- Needed: 3.2 million a year, stacked into cores 80 mm long.
- Job: carry the alternating flux of a servo motor at 167 Hz, and its 25 N m peak torque, into the housing.
- Datum: the shaft axis.
- Inside: an eight-pole magnet rotor, 76.8 mm across, which may run 0.11 mm off centre.
- Outside: an aluminium housing bored to 122 mm, +0/-0.04. The core must stay tight from -15 to 100 C without a key.
- Winding: twelve coils, one round each tooth, each of 30 turns of two 0.85 mm wires. A 2.5 mm needle lays them from the bore.
- The stack must be indexed in the winding machine, and its top must be known when the leads are brought out.

At 167 Hz, 0.5 mm electrical steel is thin enough, and a progressive die suits millions of sheets.

The outside is 122.15 mm. Against the housing's bore, and with 0.01 mm from the die, that is 0.14 to 0.20 mm tight. Heating to 100 C takes away 0.11 mm, so some grip always remains. The 78 mm bore leaves a 0.6 mm air gap, far more than the rotor's 0.11 mm error.

Teeth are 10 mm wide and parallel. With twelve teeth and eight poles, the yoke between two teeth carries up to 0.58 of a tooth's flux, so it needs 5.8 mm to run no denser than the teeth. It has 5.9 mm behind the middle of each slot, but only 5.2 mm at the slots' corners, where it runs 11% denser. The motor's 71 V per 1,000 rpm from 120 turns a phase means about 1.5 T in the teeth without load, so 1.7 T at those corners: close to saturation, but only over a short way. The slots run from a radius of 41 to 55.2 mm, and the coils' copper fills about 31% of them. A 3 mm mouth passes the 2.5 mm needle.

One notch, 5 mm wide, lines up the sheets, indexes the stack and marks its top. It sits behind a tooth, clear of the slots.

The part in build123d (millimetres):

```python
"""Stator lamination."""

import math
from build123d import *

SHEET_T = 0.5
STATOR_SEAT, STATOR_SHRINK, STATOR_BORE = 122, 0.15, 78
NOTCH_W, NOTCH_DEPTH = 5, 1.5
SLOTS, TOOTH_W, SLOT_MOUTH, SLOT_TOP, SLOT_FLOOR, SLOT_R = 12, 10, 3, 41, 55.2, 0.8


def lean(height, angle):
    return height * math.tan(math.radians(angle))


def outline(points, plane=Plane.XY):
    """A closed outline through points (u, v); a third number rounds that corner."""
    with BuildSketch(plane) as sketch:
        with BuildLine():
            Polyline([p[:2] for p in points], close=True)
        make_face()
        for radius in {p[2] for p in points if len(p) > 2}:
            corners = [p[:2] for p in points if p[2:] == (radius,)]
            fillet([v for v in sketch.vertices() if any(math.dist((v.X, v.Y), c) < 0.001 for c in corners)], radius)
    return sketch.sketch


HALF_SLOT = 180 / SLOTS


def flank(u, inset=0):
    """Half a slot's width at radius u, less a layer on the tooth."""
    return lean(u, HALF_SLOT) - (TOOTH_W / 2 + inset) / math.cos(math.radians(HALF_SLOT))


def slot_points():
    """One slot along x, with its mouth running into the bore."""
    half = [(STATOR_BORE / 2 - 1.5, SLOT_MOUTH / 2, 0.5), (SLOT_TOP, SLOT_MOUTH / 2, 0.5), (SLOT_TOP, flank(SLOT_TOP), SLOT_R), (SLOT_FLOOR, flank(SLOT_FLOOR), SLOT_R)]
    return [(u, -v, r) for u, v, r in half] + half[::-1]


slot = outline(slot_points())
with BuildPart() as sheet:
    with BuildSketch():
        Circle((STATOR_SEAT + STATOR_SHRINK) / 2)
        Circle(STATOR_BORE / 2, mode=Mode.SUBTRACT)
        with PolarLocations(0, SLOTS, HALF_SLOT):
            add(slot, mode=Mode.SUBTRACT)
        # The notch lines up the sheets, indexes the stack in the winder and marks the top, where the leads leave
        with Locations((0, STATOR_SEAT / 2)):
            RectangleRounded(NOTCH_W, 2 * NOTCH_DEPTH, 0.5, mode=Mode.SUBTRACT)
    extrude(amount=SHEET_T)

result = sheet.part
```
